Keep gear grease off two optical encoder heads and their discs. All of them sit inside the flexing cup of a strain wave gear in a prosthetic knee.

Datum is the encoder board's face on the gear side; positive is toward the gear. The board is 44 mm across and 1.6 mm thick. Behind it a plate of the same diameter reaches to −4.8 mm, with two M2 threads opposite each other on radius 19; screws of M2 × 6 should hold board and guard together. The heads stand up to 6 mm. The wave generator spins at 8 mm, and its hollow middle is 16 mm across. The cup's wall is 48.6 mm inside and pulses by some tenths of a millimetre. A fixed 6 mm shaft comes through the middle, and you turn round it by up to 145°. Make 200 a year.

This is a thin shell with a collar and bosses, at 200 a year and with no load. Printed PA12 needs no mould and stands the grease.

The floor lies between 6.4 and 7.4 mm, so it clears the heads by 0.4 mm and the wave generator by 0.6 mm. The rim is 1 mm thick and 46.4 mm outside, which leaves 1.1 mm to the pulsing cup. It reaches past the board to −4.3 mm and overlaps the plate, so grease has to creep round a long, narrow gap.

Round the shaft a neck runs 9.3 mm on into the hollow of the wave generator, with 0.4 mm of play. It is meant as a gap seal that doesn't rub. In their 2.4 mm holes the M2 screws let the guard sit 0.2 mm off centre, which would use up all the play of a 6.4 mm bore. So the neck's bore is 6.8 mm. That leaves 0.2 mm for errors of print and shaft, and a neck wall of 1.1 mm.

Two 6.8 mm bosses reach down to the board and clamp it. The screw heads are sunk, so they stay clear of the spinning face.

CAD program (build123d, mm):

```python
"""Grease guard. Shuts heads and discs off from the gear's grease.

Y is the knee axis. The brief's datum, the board's face on the gear side, lies at y = 10.7, and the gear lies toward -y.
"""

import math
from build123d import *

LONG_SHAFT_D = 6
BACKING_Y = 13
BACKING_RIM = 0.7
OPTIC_BOARD_R, OPTIC_BOARD_SCREW_R, BOARD_T = 22, 19, 1.6
GUARD_Y, GUARD_WALL, GUARD_PLAY, GUARD_SCREW_SEAT = (-6, 3.3, 15), 1, 0.2, 9.2  # the grease guard's neck, floor and rim
NECK_PLAY = 0.4  # round the shaft; the play of the screws in their holes can take up 0.2 of it
CLEAR = {1.6: 1.8, 2: 2.4, 2.5: 2.9, 3: 3.4, 4: 4.5, 5: 5.5}  # ISO 273 medium


def polar(r, angle):
    return r * math.cos(math.radians(angle)), r * math.sin(math.radians(angle))


def ring(r, count, start=0.0):
    return [polar(r, start + 360 * k / count) for k in range(count)]


OPTIC_BOARD_HOLES = ring(OPTIC_BOARD_SCREW_R, 2)
OPTIC_BOARD_Y = BACKING_Y - BACKING_RIM


def side_plane(y):
    """Across the knee axis, drawn in (x, z); it extrudes toward -y."""
    return Plane.XZ.offset(-y)


def outline(plane, points, grow=0.0):
    """A polygon; a third value rounds its corner."""
    with BuildSketch(plane) as sketch:
        Polygon(*(p[:2] for p in points), align=None)
        for p in points:
            if len(p) > 2:
                fillet(sketch.vertices().sort_by_distance(p[:2])[0], p[2])
        if grow:
            offset(amount=grow)
    return sketch.sketch


def circles(plane, points, d):
    with BuildSketch(plane) as sketch:
        with Locations(*points):
            Circle(d / 2)
    return sketch.sketch


def chamfered(profile):
    """The corners of a half section, with its chamfers drawn out."""
    points = []
    for before, p, after in zip([profile[-1], *profile], profile, [*profile[1:], profile[0]]):
        here = Vector(p[:2])
        points += [tuple(here + (Vector(q[:2]) - here).normalized() * p[2])[:2] for q in (before, after)] if len(p) > 2 else [p]
    return points


def half_section(profile, plane=Plane.XY):
    """For a revolve about Y; on Plane.XZ, about Z."""
    return outline(plane, chamfered(profile))


(neck, floor, rim), bore, inner = GUARD_Y, LONG_SHAFT_D / 2 + NECK_PLAY, OPTIC_BOARD_R + GUARD_PLAY
with BuildPart() as guard:
    revolve(half_section([(bore, neck, 0.3), (bore + 1.1, neck), (bore + 1.1, floor), (inner + GUARD_WALL, floor, 0.3), (inner + GUARD_WALL, rim), (inner, rim, 0.3),
                          (inner, floor + GUARD_WALL), (bore, floor + GUARD_WALL)]), Axis.Y)
    extrude(circles(side_plane(OPTIC_BOARD_Y - BOARD_T), OPTIC_BOARD_HOLES, 6.8), OPTIC_BOARD_Y - BOARD_T - floor)
    extrude(circles(side_plane(OPTIC_BOARD_Y), OPTIC_BOARD_HOLES, CLEAR[2]), 10, mode=Mode.SUBTRACT)
    extrude(circles(side_plane(GUARD_SCREW_SEAT), OPTIC_BOARD_HOLES, 4.4), 10, mode=Mode.SUBTRACT)

result = guard.part
```
